To zero a robot's joint, a fitter screws a probe on to one link. The probe pushes a sprung pin on to the next link, where it finds a notch. This part guides the pin and carries the probe. Heights are from the link's flat seat, which is at least 24 mm across.

- In the link, below the seat: an M12 thread, whose hole is drilled 19 mm deep, then a reamed 10 mm hole that goes right through. The thinnest of the links ends 32 mm below the seat.
- The notched surface lies 44 mm below the seat. The pin rests 3 mm short of it and has a stop just under this part, at 34 mm below.
- Pin: 5.96 mm thick, with 6 mm of travel.
- Spring: 7.6 mm outside, 18 mm long at rest. Its upper end is held on the pin, 26 mm above the seat.
- Probe and dust cap: M14 x 1.5, on the top.
- It must come out with a common spanner. There are four on each robot, 2,000 a year.

Threads centre poorly, so a separate shank does the locating. It is 9.97 mm thick over 18 mm at the lower end. The top 3 mm of this stand in the wider hole drilled for the thread, so it fits the reamed hole over 13 mm in the thinnest link and 14 mm in the others. The M12 thread above it only holds the part down.

The pin runs in a reamed 6 mm bore. From 8 mm above the seat this opens to 8 mm and takes the spring, whose 18 mm at rest then reach exactly to the pin's upper stop. The body ends at 20 mm, which leaves the pin its 6 mm of travel.

The head is 8 mm high with a 19 mm hexagon, and sits within the 24 mm seat. Above it stands the M14 x 1.5 thread. Undercuts at the roots of both threads let the head seat flat, and let probe and cap screw right down to it.

Guide and seat are turned in one chucking, so they are true to each other. Free-cutting steel suits so much fine turning, and the loads are small. It is blackened.

The model, in build123d:

```python
"""Zeroing cartridge."""

import functools
import math
from collections import namedtuple
from build123d import *

ADD, CUT, KEEP, HERE = Mode.ADD, Mode.SUBTRACT, Mode.INTERSECT, Location()


def polar(r, angle):
    return r * math.cos(math.radians(angle)), r * math.sin(math.radians(angle))


SIDE = Plane.XZ.location  # outlines in x and z; its Z is -y
ZERO_PIN = 6
GUIDE_D = 10
GUIDE_L = 34


def corners(points):
    """The lines and arcs round corners (u, v) or (u, v, radius): for each its start, and its middle and end if it is rounded."""
    out = []
    for before, p, after in zip(points[-1:] + points[:-1], points, points[1:] + points[:1]):
        at = Vector(*p[:2])
        if len(p) == 2:
            out.append((at,))
            continue
        a, b = (Vector(*before[:2]) - at).normalized(), (Vector(*after[:2]) - at).normalized()
        half = math.acos(a.dot(b)) / 2
        leg = p[2] / math.tan(half)
        out.append((at + a * leg, at + (a + b).normalized() * (p[2] / math.sin(half) - p[2]), at + b * leg))
    return out


def outline(points):
    """A sketch through corners (u, v) or (u, v, radius)."""
    ends = corners(list(points))
    edges = [Edge.make_three_point_arc(*c) for c in ends if len(c) == 3]
    edges += [Edge.make_line(a[-1], b[0]) for a, b in zip(ends, ends[1:] + ends[:1]) if (a[-1] - b[0]).length > 1e-6]
    return Face(Wire.combine(edges)[0])


def oblong(x0, x1, y0, y1, r=0):
    return [(x, y, r) if r else (x, y) for x, y in ((x0, y0), (x1, y0), (x1, y1), (x0, y1))]


def hexagon(flats):
    return [polar(flats / math.sqrt(3), 60 * k) for k in range(6)]


def pad(sketch, z0, z1, at=HERE, mode=ADD, edge=0):
    """Extrudes a sketch or a list of corners from z0 to z1, at one place or several; edge rounds both rims."""
    face = sketch if isinstance(sketch, Face) else outline(sketch)
    with BuildPart() as feature:
        extrude(face.moved(Pos(0, 0, z0)), z1 - z0, dir=(0, 0, 1))
        if edge:
            fillet([e for f in feature.faces().filter_by(Plane.XY) for e in f.edges()], edge)
    add([feature.part.moved(place) for place in (at if isinstance(at, list) else [at])], mode=mode)


def turned(profile, at=HERE, mode=ADD):
    """Revolves corners (r, z) or (r, z, radius) about Z, at one place or several."""
    with BuildPart() as feature:
        revolve((profile if isinstance(profile, Face) else outline(profile)).moved(SIDE), Axis.Z)
    add([feature.part.moved(place) for place in (at if isinstance(at, list) else [at])], mode=mode)


Drilling = namedtuple("Drilling", "at d depth tap tap_depth", defaults=(0, 0))  # into -Z of its place


@functools.cache
def bit(d, depth, tap, tap_depth):
    mouth = [(d / 2, -tap_depth), (tap / 2, -tap_depth), (tap / 2, 1)] if tap else [(d / 2, 1)]
    return Solid.revolve(outline([(0, 1), (0, -depth - 0.3 * d), (d / 2, -depth), *mouth]).moved(SIDE), 360, Axis.Z)


def drill(holes):
    """Cuts drilled holes with their points, and threads at the major diameter."""
    if holes:
        add([bit(*h[1:]).moved(h.at) for h in holes], mode=CUT)


Round = namedtuple("Round", "outside inside holes", defaults=((), ()))


def steps(*runs, lead=0.5):
    """A stepped contour from (diameter, z from, z to), with a lead-in chamfer at both ends; lead is negative in a bore."""
    points = [p for d, a, b in runs for p in ((d / 2, a), (d / 2, b))]
    (r0, z0), (r1, z1) = points[0], points[-1]
    return [(r0 - lead, z0), (r0, z0 + abs(lead)), *points[1:-1], (r1, z1 - abs(lead)), (r1 - lead, z1)]


def lathed(r):
    with BuildPart() as piece:
        turned([*r.outside, *(r.inside or [(0, r.outside[0][1]), (0, r.outside[-1][1])])[::-1]])
        drill(r.holes)
    return piece.part


CARTRIDGE_FLATS, CARTRIDGE_HEAD, CARTRIDGE_TOP, PROBE_THREAD = 19, 8, 20, 14
CARTRIDGE_RELIEFS = [(9.4, -16, -12), (9.4, -4, 0), (11.6, CARTRIDGE_HEAD, CARTRIDGE_HEAD + 3.5)]  # diameter, from, to
CARTRIDGE = Round(steps((GUIDE_D - 0.03, -GUIDE_L, -12), (12, -12, 0), (21, 0, CARTRIDGE_HEAD), (PROBE_THREAD, CARTRIDGE_HEAD, CARTRIDGE_TOP), lead=0.8),
                  holes=[Drilling(Pos(0, 0, CARTRIDGE_TOP), d, depth) for d, depth in ((ZERO_PIN, CARTRIDGE_TOP + GUIDE_L + 1), (8, CARTRIDGE_TOP - CARTRIDGE_HEAD))])

with BuildPart() as cartridge:
    add(lathed(CARTRIDGE))
    for d, z0, z1 in CARTRIDGE_RELIEFS:
        turned(oblong(d / 2, PROBE_THREAD / 2 + 1, z0, z1), mode=CUT)
    pad(hexagon(CARTRIDGE_FLATS), -GUIDE_L, CARTRIDGE_TOP, mode=KEEP)

result = cartridge.part
```
